This lid closes a 10 Gb/s transceiver and passes its 2.5 W to the host's sprung heat sink. Datum: front face's middle, x rearward, z up from the lid's outside. Millimetres.
- Housing: seam at z 1.3, 18.35 wide, x 8.55 to 65.6; nose 17.2 wide in front, free from x 7.0. Inside walls y ±7.1 to x 29.6, then ±7.85. Ahead of x 26.5, latch pockets cut the walls' outsides back to as little as ±7.85 at the seam.
- M1.6 countersunk screws, heads 3.0 x 1.0, at (13.8, ±7) and (63, ±7.15). The rear pair's bosses, at most 3.0 across, end at z 4.4.
- Board underside z 5, 15.2 wide, against a ledge above. Its 13.1 wide card leaves at x 65.
- Chip faces z 4.1: 5 square at (56, 0), 4 square at (39.5, -3.125). Optical bodies' undersides z 2.1, within x 16 to 25 and y ±5.93. All take 1.0 pads squeezed to 0.8.
- Receptacle necks 3.0, y ±3.125, z 4.7, bare from x 10.65 to 11.67. There they lie in a rib of the housing, in slots 3.06 wide and open towards the lid. Behind it a conductive port gasket, 10.4 wide, bears on the lid from x 11.67 to 12.47.
- Conductive seam beads, 0.65.

Radio noise must stay in. We need 50,000 a year.

The outside must be flat for the sink, so everything else stands on the inside. That suits a two-part die: a zinc casting 1.3 thick, nickel plated for contact with the beads, with 2° of draft on the ribs.

Pedestals 5.6 square at the foot rise to z 3.3 under the two chips, which leaves the 0.8 the pads need. The optical bodies' pads sit on the plain floor. Ribs along the board's rim stop 0.1 short of it, and four pips on them bite 0.04 into a board exactly 1.0 thick. Boards commonly vary by 0.1 either way, so the thinnest clears the pips by 0.06; then only the chips' pads, still squeezed by 0.1, press it to the ledge.

Saddles close round the necks, lips overlap the side walls, and a rear bulkhead closes round the card, with a relief under its tracks. The bead grooves are 0.8 wide and 0.5 deep. Countersinks set the screw heads 0.05 below the face. A tongue reaches under the nose.

The part in CadQuery (millimetres):

```python
"""Cover."""

from math import radians, tan
import cadquery as cq

WIDTH = 18.35
SIDE = WIDTH / 2
SEAM = 1.3  # the cover's thickness
EDGE_R = 0.3
PLAY = 0.1
DRAFT, ROOT_R = 2, 0.3  # inside the castings
NOSE_L = 8.55
NOSE_SIDE = 8.6
HOOD_X = 65.6
PORT_PITCH = 6.25
AXIS = 4.7  # height of the fibres
PORTS = TX_Y, RX_Y = -PORT_PITCH / 2, PORT_PITCH / 2
RIB_X, RIB_T = 10.65, 0.9  # the housing's rib, in which the necks lie
NECK_D = 3
NECK_PLAY = 0.03
CHAMBER_X = RIB_X + RIB_T
CHAMBER_SIDE = 7.1
COLLAR_X = CHAMBER_X + (AXIS - SEAM) * tan(radians(DRAFT))  # the port gasket lies on the rib's rear face
ROOM_SIDE = 7.85
BULKHEAD_X, BULKHEAD_T = 64.3, 0.9
RELIEF_W, RELIEF_GAP = 11, 0.3  # the bulkhead stands clear of the card's tracks, and backs only its bare rims
LIP_T, LIP_H, CLAMP_T, SEAT_W, SADDLE_TOP = 0.8, 2.4, 1.05, 2.5, AXIS - 1  # on the cover's inside
COVER_X = 7.1  # the cover's tongue reaches under the nose
SCREW_D = 1.6
SCREW_HEAD = 3
SCREW_HEAD_H = 1
SCREW_HOLE = 1.8
SCREW_SINK = 0.05
REAR_SCREWS = [(63, -7.15), (63, 7.15)]
FRONT_SCREWS = [(13.8, -7), (13.8, 7)]
BOSS_R, BOSS_Z = 1.5, 4.4
CLAMP_X, CLAMP_L = 45.5, 30  # the cover's ribs under the board's rim
PIP_PITCH, PIP_Y, PIP_D, PINCH = 26, 7.2, 0.3, 0.04  # pips on these ribs bite into the board
GASKET_PATH = [(16, 7.45), (27, 7.45), (29, 8.15), (60.7, 8.15)]
GROOVE_W, GROOVE_DEPTH = 0.8, 0.5
BOARD_T = 1
BOARD_TOP = 6
CARD_W = 13.1
BOARD_UNDER = BOARD_TOP - BOARD_T
CDR_AT = (56, 0)
DRIVER_AT = (39.5, TX_Y)
CHIP_H = 0.9
PAD_GAP = 0.8
PAD_SEAT = 5.6
ROSA_X = 16
FLEX_END = 32.6
ON_BASE = (True, True, False)


def pair(x, y):
    """A point on either side of the centre line."""
    return [(x, -y), (x, y)]


def roots(x, y, dx, dy):
    """Selects the edges on the cover's inner face that are centred within dx, dy of a point."""
    return cq.selectors.BoxSelector((x - dx, y - dy, SEAM - PLAY), (x + dx, y + dy, SEAM + PLAY))


def gasket_path():
    return cq.Wire.makePolygon([cq.Vector(x, y, 0) for x, y in GASKET_PATH]).fillet(2)


def countersink():
    """The seat of an ISO 7046 head, from z = 0 upward: its rim lies in a shallow bore."""
    bore, hole, root = SCREW_HEAD / 2 + PLAY, SCREW_HOLE / 2, SCREW_SINK + SCREW_HEAD_H + SCREW_D / 2
    return (
        cq.Workplane("XZ")
        .polyline([(0, 0), (bore, 0), (bore, root - bore), (hole, root - hole), (hole, BOSS_Z), (0, BOSS_Z)])
        .close()
        .revolve(360, (0, 0, 0), (0, 1, 0))
    )


inner, reach = cq.Workplane("XY", origin=(0, 0, SEAM)), ROOM_SIDE - PLAY
corners = [(COVER_X, NOSE_SIDE), (NOSE_L, NOSE_SIDE), (NOSE_L, SIDE), (HOOD_X, SIDE)]
cover = (
    cq.Workplane("XY")
    .polyline(corners + [(x, -y) for x, y in reversed(corners)])
    .close()
    .extrude(SEAM)
    .faces("<Z")
    .edges("<Y or >Y")
    .fillet(EDGE_R)
)

# saddles that close the slots in the housing's rib
saddles = (
    inner.pushPoints([(RIB_X, y) for y in PORTS])
    .rect(COLLAR_X - RIB_X, NECK_D - PLAY, centered=(False, True))
    .extrude(SADDLE_TOP - SEAM, taper=DRAFT)
)
necks = (
    cq.Workplane("YZ", origin=(RIB_X, 0, AXIS))
    .pushPoints([(y, 0) for y in PORTS])
    .circle(NECK_D / 2 + NECK_PLAY)
    .extrude(3 * RIB_T / 2, both=True)
)
cover = cover.union(saddles).cut(necks)

# ribs under the board's rim
clamp_y = reach - CLAMP_T / 2
ribs = (
    inner.pushPoints(pair(CLAMP_X, clamp_y))
    .rect(CLAMP_L, CLAMP_T)
    .extrude(BOARD_UNDER - PLAY - SEAM, taper=DRAFT)
)
cover = cover.union(ribs).edges(roots(CLAMP_X, 0, 1, clamp_y)).fillet(ROOT_R)

# pips that clamp the board to its ledge
pip = cq.Solid.makeCone(PIP_D / 2 + PLAY, PIP_D / 2, PLAY + PINCH)
pips = (
    cq.Workplane("XY", origin=(0, 0, BOARD_UNDER - PLAY))
    .pushPoints(pair(CLAMP_X - PIP_PITCH / 2, PIP_Y) + pair(CLAMP_X + PIP_PITCH / 2, PIP_Y))
    .eachpoint(lambda loc: pip.moved(loc), True)
)
cover = cover.union(pips)

# lips that overlap the walls beside the optics and run into the ribs
lip_y = CHAMBER_SIDE - PLAY - LIP_T / 2
lips = (
    inner.pushPoints(pair(ROSA_X, lip_y))
    .rect(FLEX_END - ROSA_X, LIP_T, centered=(False, True))
    .extrude(LIP_H, taper=DRAFT)
)
cover = cover.union(lips).edges(roots((ROSA_X + FLEX_END) / 2, 0, 1, lip_y)).fillet(ROOT_R)

# bulkhead, which closes round the card
bulkhead = (
    inner.pushPoints([(BULKHEAD_X + BULKHEAD_T / 2 + PLAY, 0)])
    .rect(CLAMP_T, 2 * reach)
    .extrude(BOARD_TOP - PLAY - SEAM, taper=DRAFT)
)
card = cq.Workplane("XY", origin=(BULKHEAD_X, 0, BOARD_UNDER - PLAY)).box(
    4 * CLAMP_T, CARD_W + 4 * PLAY, BOARD_T, centered=ON_BASE
)
# relief under the fast pairs
relief = cq.Workplane("XY", origin=(BULKHEAD_X, 0, BOARD_UNDER - RELIEF_GAP)).box(
    4 * CLAMP_T, RELIEF_W, BOARD_T, centered=ON_BASE
)
cover = cover.union(bulkhead).cut(card).cut(relief)

# seats for the rear screws' bosses
seats = (
    inner.pushPoints(pair(REAR_SCREWS[0][0], reach - SEAT_W / 2))
    .rect(2 * (BOSS_R + 3 * PLAY), SEAT_W)
    .extrude(BOSS_Z - SEAM, taper=DRAFT)
)
bosses = (
    cq.Workplane("XY", origin=(0, 0, BOSS_Z))
    .pushPoints(REAR_SCREWS)
    .circle(BOSS_R + PLAY)
    .extrude(2 * BOARD_T)
)
# the seats are open to the side
slots = (
    inner.pushPoints(pair(REAR_SCREWS[0][0], reach))
    .rect(SCREW_HOLE, 2 * (reach - REAR_SCREWS[1][1]))
    .extrude(BOSS_Z)
)
cover = cover.union(seats).cut(bosses).cut(slots)

# pedestals under the hot chips
pad = cq.Sketch().rect(PAD_SEAT, PAD_SEAT).vertices().fillet(0.6)
pedestals = (
    inner.pushPoints([CDR_AT, DRIVER_AT])
    .placeSketch(pad)
    .extrude(BOARD_UNDER - CHIP_H - PAD_GAP - SEAM, taper=DRAFT)
)
pad_reach = PAD_SEAT / 2 + PLAY
cover = (
    cover.union(pedestals)
    .edges(roots(*CDR_AT, pad_reach, pad_reach) + roots(*DRIVER_AT, pad_reach, pad_reach))
    .fillet(ROOT_R)
)

# gasket grooves
groove = (
    cq.Workplane(obj=gasket_path())
    .toPending()
    .offset2D(GROOVE_W / 2)
    .extrude(GROOVE_DEPTH)
    .translate((0, 0, SEAM - GROOVE_DEPTH))
)
cover = cover.cut(groove).cut(groove.mirror("XZ"))

screw_seat = countersink().val()
screws = (
    cq.Workplane("XY")
    .pushPoints(FRONT_SCREWS + REAR_SCREWS)
    .eachpoint(lambda loc: screw_seat.moved(loc), True)
)
cover = cover.cut(screws)

result = cover
```
